The left half of the drone's tailplane comes off for transport. Design the fixed root that stays on the fuselage.

Coordinates: x from the nose, y outboard from the centreline, heights from the tailplane's mid-plane. The fuselage is about 26 mm in half width here, with curved sides. The removable half begins at y 44; there its section runs from x 1,242 to 1,366 and is about 14 mm thick. Toward the fuselage the section should swell a little, to 17.5 mm at y 18, inside the fuselage.

Three things pass through, all at mid-height:
- an 8 mm metal rod at x 1,281, fixed in the fuselage, on which the half slides;
- a 3 mm pin at x 1,303, which stops it turning;
- a servo connector with round ends, 11 x 6 mm and 8 mm deep, at x 1,264, whose face must lie at the joint.

The half puts up to 15 N on the rod, about 130 mm outboard of the joint. Painted white; 60 a year.

The rod carries the bending into the fuselage, at whose side it is 15 N x 148 mm or about 2.2 N m. The stub only steadies rod and pin at the joint and continues the tailplane's shape, so it can be a thin shell.

I print it in PA12. Its inner edge is cut to the curved side of the tail, with 0.12 mm for glue, and its outer face stops at y 43.85, half of a 0.3 mm seam.

The walls are 0.95 mm, with an end wall of about 1.4 mm. Inside, sleeves run the length of the stub round the rod and the pin, in bores of 8.3 and 3.3 mm. Their mouths have 0.5 mm chamfers. They give the rod a longer bond, and the pin a longer guide, than the thin end wall could.

The connector has a walled pocket of 11.3 x 6.3 mm that reaches 8 mm in from the joint, and opens into the hollow for its lead. It is bonded with its face at y 44, so it mates as the half slides home.

CAD program (FreeCAD, mm):

```python
"""Left tail stub. Here y runs to the right from the centreline, so the stub lies at negative y."""

import math

import FreeCAD as App
import Part
from FreeCAD import Vector

Y = Vector(0, 1, 0)
SIDES = (-1, 1)  # left, right
SEAT = 0.3
SEAM = 0.3  # gap at the joint, half of it on each side
LEAD_IN = 0.5
HULL = [
    (0, 0, 201, 201, 0.50, 0.10, 0),
    (8, 14, 194, 210, 0.50, 0.20, 0),
    (25, 27, 189, 221, 0.49, 0.30, 0),
    (60, 48, 183, 240, 0.48, 0.38, 0),
    (130, 78, 175, 272, 0.45, 0.40, 0.005),
    (220, 100, 168, 305, 0.42, 0.35, 0.012),
    (330, 113, 163, 334, 0.38, 0.26, 0.025),
    (450, 115, 160, 349, 0.35, 0.18, 0.04),
    (570, 107, 160, 337, 0.34, 0.15, 0.05),
    (700, 88, 160, 306, 0.36, 0.12, 0.055),
    (850, 60, 163, 267, 0.39, 0.10, 0.055),
    (1000, 39, 165, 236, 0.43, 0.06, 0.04),
    (1150, 29, 166, 220, 0.47, 0.02, 0.015),
    (1270, 26, 166, 216, 0.50, 0, 0),
    (1400, 23, 168, 214, 0.50, 0, 0),
]
TAIL_Z = 191
TAILPLANE = [(18, 1236, 1367, 8.6), (36, 1241, 1366, 7), (70, 1243, 1366, 6.7), (130, 1246, 1366, 6.5), (200, 1250, 1366, 6.2), (260, 1257, 1365, 5.8),
             (296, 1269, 1364, 5.2), (322, 1290, 1362, 4), (338, 1319, 1360, 2.4), (346, 1346, 1358, 1)]
TAIL_ROD_X = 1281
TAIL_ROD_D = 8
TAIL_PIN_X = 1303
TAIL_PIN_D = 3
TAIL_PLUG_X = 1264
TAIL_PLUG = (11, 6, 8)
TAIL_ROOT_Y = 44  # the seam between the stub on the fuselage and the half that comes off


def block(x, y, z):
    """A box between the given limits."""
    return Part.makeBox(x[1] - x[0], y[1] - y[0], z[1] - z[0], Vector(x[0], y[0], z[0]))


def spanwise(at, y, d):
    """A cylinder along y through the point (x, z)."""
    return Part.makeCylinder(d / 2, y[1] - y[0], Vector(at[0], y[0], at[1]), Y)


def seat(mouth, floor, d, lead=LEAD_IN):
    """A hole with a lead-in chamfer at its mouth."""
    r, axis = d / 2, floor - mouth
    deep = axis.Length
    axis.normalize()
    cone = Part.makeCone(r + lead, r, lead, mouth, axis)
    return cone.fuse(Part.makeCylinder(r, deep - lead, mouth + axis * lead, axis))


def stadium(at, length, width, y):
    """A slot drawn in (x, z) and extruded along y."""
    x, z = at
    r = width / 2
    s = length / 2 - r

    def point(u, v):
        return Vector(x + u, y[0], z + v)

    wire = Part.Wire([
        Part.LineSegment(point(-s, -r), point(s, -r)).toShape(),
        Part.Arc(point(s, -r), point(s + r, 0), point(s, r)).toShape(),
        Part.LineSegment(point(s, r), point(-s, r)).toShape(),
        Part.Arc(point(-s, r), point(-s - r, 0), point(-s, -r)).toShape(),
    ])
    return Part.Face(wire).extrude(Y * (y[1] - y[0]))


def smooth(xs, ys):
    """The fair curve (a natural cubic spline) through the points."""
    h = [b - a for a, b in zip(xs, xs[1:])]
    bend, pivot, load = [0.0] * len(xs), [1.0], [0.0]
    for k in range(1, len(h)):
        share = h[k - 1] / pivot[-1] if k > 1 else 0
        pivot.append(2 * (h[k - 1] + h[k]) - share * h[k - 1])
        load.append(6 * ((ys[k + 1] - ys[k]) / h[k] - (ys[k] - ys[k - 1]) / h[k - 1]) - share * load[-1])
    for k in range(len(h) - 1, 0, -1):
        bend[k] = (load[k] - h[k] * bend[k + 1]) / pivot[k]

    def value(x):
        k = min(max(sum(a <= x for a in xs) - 1, 0), len(h) - 1)
        t = (x - xs[k]) / h[k]
        return (1 - t) * ys[k] + t * ys[k + 1] - h[k] ** 2 * t * (1 - t) * ((2 - t) * bend[k] + (1 + t) * bend[k + 1]) / 6

    return value


def faired(rows, count):
    """Rows at even steps along the fair curve through the given ones."""
    run = [0.0]
    for a, b in zip(rows, rows[1:]):
        run.append(run[-1] + math.hypot(b[0] - a[0], (b[1] - a[1]) / 2))
    curves = [smooth(run, column) for column in zip(*rows)]
    return [tuple(f(run[-1] * k / (count - 1)) for f in curves) for k in range(count)]


def spline(points, **ends):
    curve = Part.BSplineCurve()
    curve.interpolate(Points=points, Parameters=[float(k) for k in range(len(points))], **ends)
    return curve.toShape()


def loft(wires):
    return Part.makeLoft(wires, True, False, False, 8)


HULL_CURVES = [smooth([math.sqrt(row[0]) for row in HULL], column) for column in list(zip(*HULL))[1:]]
ARC_STEPS = 24


def hull_row(x):
    return [f(math.sqrt(max(x, 0.001))) for f in HULL_CURVES]


def hull_skin(x, a):
    """The outside at x, at the angle a from the back (0) over the right side to the belly (pi)."""
    width, belly, back, widest, crown, hollow = hull_row(x)
    c, mid = math.cos(a), belly + (back - belly) * widest
    y = width * math.sin(a) * (1 + crown * ((1 + c) / 2) ** 4) * (1 - hollow * math.exp(-(((abs(a) - 1.08) / 0.26) ** 2)))
    return Vector(x, y, mid + (back - belly) / 2 * c + ((back + belly) / 2 - mid) * c * c)


def hull_normal(x, a):
    here = hull_skin(x, a)
    normal = (hull_skin(x + 0.001, a) - here).cross(hull_skin(x, a + 0.001) - hull_skin(x, a - 0.001))
    return normal / normal.Length


def hull_point(x, a, depth):
    """The point at x that lies so deep under the outside."""
    source = x
    for _ in range(3):
        normal = hull_normal(source, a)
        source = x + depth * normal.x
    p = hull_skin(source, a) - normal * depth
    return Vector(x, p.y, p.z)


def hull_arc(x, depth):
    """The right half of a section."""
    points = [hull_point(x, math.pi * k / ARC_STEPS, depth) for k in range(ARC_STEPS + 1)]
    points[0].y = points[-1].y = 0
    return spline(points, InitialTangent=Y * points[1].y, FinalTangent=Y * -points[-2].y)


def hull_stations(x0, x1):
    count = max(4, math.ceil((math.sqrt(x1) - math.sqrt(x0)) / 0.9) + 1)
    return [(math.sqrt(x0) + (math.sqrt(x1) - math.sqrt(x0)) * k / (count - 1)) ** 2 for k in range(count)]


def hull(x0, x1, depth):
    """The solid fuselage between two stations, so deep under its outside."""
    arcs = [hull_arc(x, depth) for x in hull_stations(x0, x1)]
    return loft([Part.Wire([arc, arc.mirror(Vector(0, 0, 0), Y)]) for arc in arcs])


def half_thickness(u):
    """A four-digit aerofoil, 1 at its thickest; u runs from -1 under the trailing edge round the nose to 1 above it."""
    s = u * u
    return 10 * (0.2969 * u - math.copysign(0.126 * s + 0.3516 * s**2 - 0.2843 * s**3 + 0.1036 * s**4, u))


def even_section(row, wall=0.0):
    """A symmetric section from (station, leading edge, trailing edge, half thickness), or the room inside its wall."""
    station, lead, trail, thick = row

    def point(u):
        x = lead + (trail - lead) * u * u
        t = thick * half_thickness(u) + 0.55 * u * abs(u) - math.copysign(wall, u)
        return Vector(x, station, t)

    if not wall:
        points = [point(k / 14) for k in range(-14, 15)]
        return Part.Wire([spline(points), Part.makeLine(points[-1], points[0])])
    one, other = ([point(side * (0.2 + 0.75 * k / 10)) for k in range(11)] for side in SIDES)
    return Part.Wire([spline(one), Part.makeLine(one[-1], other[-1]), spline(other), Part.makeLine(other[0], one[0])])


def tailplane(wall=0.0):
    return loft([even_section(row, wall) for row in faired(TAILPLANE, 22) if not wall or row[0] < 318])


ALL = (-1500, 1500)
OUTSIDE = -0.12  # the glue line between the stub and the fuselage
TAIL_WALL = 0.95


def make_right_tail_stub():
    """The tailplane's root, bonded on the fuselage. It holds the socket."""
    inboard = (0, TAIL_ROOT_Y + 1)
    tubes = ((TAIL_ROD_X, TAIL_ROD_D), (TAIL_PIN_X, TAIL_PIN_D))

    room = tailplane(TAIL_WALL).common(block((1200, 1345), (0, TAIL_ROOT_Y - 1.5), ALL))
    for x, d in tubes:
        room = room.cut(spanwise((x, 0), inboard, d + 2.6))
    room = room.cut(stadium((TAIL_PLUG_X, 0), TAIL_PLUG[0] + 2.6, TAIL_PLUG[1] + 2.6, (TAIL_ROOT_Y - TAIL_PLUG[2], TAIL_ROOT_Y)))

    stub = tailplane().cut(block(ALL, (TAIL_ROOT_Y - SEAM / 2, 400), ALL))
    stub = stub.cut(room)
    stub = stub.cut(hull(1225, 1380, OUTSIDE).translated(Vector(0, 0, -TAIL_Z)))
    # The tubes enter at the seam.
    for x, d in tubes:
        stub = stub.cut(seat(Vector(x, TAIL_ROOT_Y - SEAM / 2, 0), Vector(x, 0, 0), d + SEAT))
    stub = stub.cut(stadium((TAIL_PLUG_X, 0), TAIL_PLUG[0] + SEAT, TAIL_PLUG[1] + SEAT, inboard))
    return stub.removeSplitter()


part = make_right_tail_stub()

result = part.mirror(Vector(0, 0, 0), Y)
Part.show(result)
```
